Turning the focus knob of a microscope drives a pinion in the column, and this rack lifts the head with it.
- Pinion: stainless steel, module 0.6, 20 teeth, 20 degree pressure angle, 10 mm wide. Its axis lies 13.65 mm behind the slide's back face.
- Slide: the rack is mounted on that back face, over a 0.3 mm shim that sets the mesh. M3 screws come through from the front at 10, 63 and 160 mm above the slide's lower end, and reach 3.3 mm into the rack.
- Travel: the pinion meshes from 11 to 156 mm above the same end.
- Load: 35 N of weight plus guide friction, about 50 N along the teeth.
- Room: 5 mm to either side of the middle, between a screw head and a wire groove; 8.9 mm back from the slide; 170 mm long.
- The number needed is 2,500 a year.

About 50 N has to pass through one small tooth, in a space only 10 mm wide. Drawn brass bar of 9.525 x 7.938 mm fits that space as it comes, so it only needs sawing to length, toothing, drilling and tapping. Brass cuts cleanly, and it doesn't gall on a stainless pinion as stainless steel could.

With one tooth carrying everything, the root sees at most 50 / (9.5 x 0.6 x 0.32) = 27 MPa, well within what C360 takes.

The rack is 170 mm long, as long as the slide, so the teeth run on past both ends of the pinion's travel.

The height leaves 6.6 mm of solid bar under the tooth roots. The three M3 holes are threaded 4.1 mm deep, enough for the screws, and even their drill points end about 0.2 mm below the roots. No tooth is broken into. On its 0.3 mm shim, the pitch line lies 6.01 mm from the pinion's axis, against a pitch radius of 6 mm.

CAD program (CadQuery, mm):

```python
"""Focus rack, drawn in its place in the microscope: z is the height above the bench, with the slide's lower end at 62; y runs to the back, with the slide's back face at 158.7."""

from math import pi, radians, tan
import cadquery as cq

SLIDE_Y = 146
SLIDE_T = 12.7
SLIDE_Z = 62
SLIDE_L = 170
FOCUS_AT = cq.Vector(0, 172.35, 185)
FOCUS_M = 0.6
RACK_W = 9.525
RACK_H = 7.938
SHIM_T = 0.3
RACK_Y = SLIDE_Y + SLIDE_T + SHIM_T
RACK_SCREWS = [(0, RACK_Y, z) for z in (72, 125, 222)]


def tapped_hole(at, d, depth, pitch):
    """It ends in the drill's point; under a thread the core hole runs on for three pitches."""
    core = d - pitch
    end = depth + 3 * pitch
    return (
        cq.Workplane("XY", origin=at)
        .polyline([(0, -0.6), (d / 2, -0.6), (d / 2, depth), (core / 2, depth), (core / 2, end), (0, end + 0.3 * core)])
        .close()
        .revolve(360, (0, 0, 0), (0, 1, 0))
    )


def rack(module, width, y, height, z0, length, mesh):
    """Teeth toward +y, one of them at the height of the pinion."""
    top, step, slope = y + height, pi * module, tan(radians(20))
    root = top - 2.25 * module
    half_top, half_root = [module * (pi / 4 + 0.05 + h * slope) for h in (1, -1.25)]
    points = [(y, z0), (top, z0)]
    for z in rack_gaps(step, z0, length, mesh):
        points += [(top, z - half_top), (root, z - half_root), (root, z + half_root), (top, z + half_top)]
    points += [(top, z0 + length), (y, z0 + length)]
    return cq.Workplane("YZ").polyline(points).close().extrude(width / 2, both=True)


def rack_gaps(step, z0, length, mesh):
    return [z for k in range(-60, 60) if z0 + step / 2 < (z := mesh + (k + 0.5) * step) < z0 + length - step / 2]


body = rack(FOCUS_M, RACK_W, RACK_Y, RACK_H, SLIDE_Z, SLIDE_L, FOCUS_AT.z)
for at in RACK_SCREWS:
    body = body.cut(tapped_hole(at, 3, 4.1, 0.5))

result = body
```
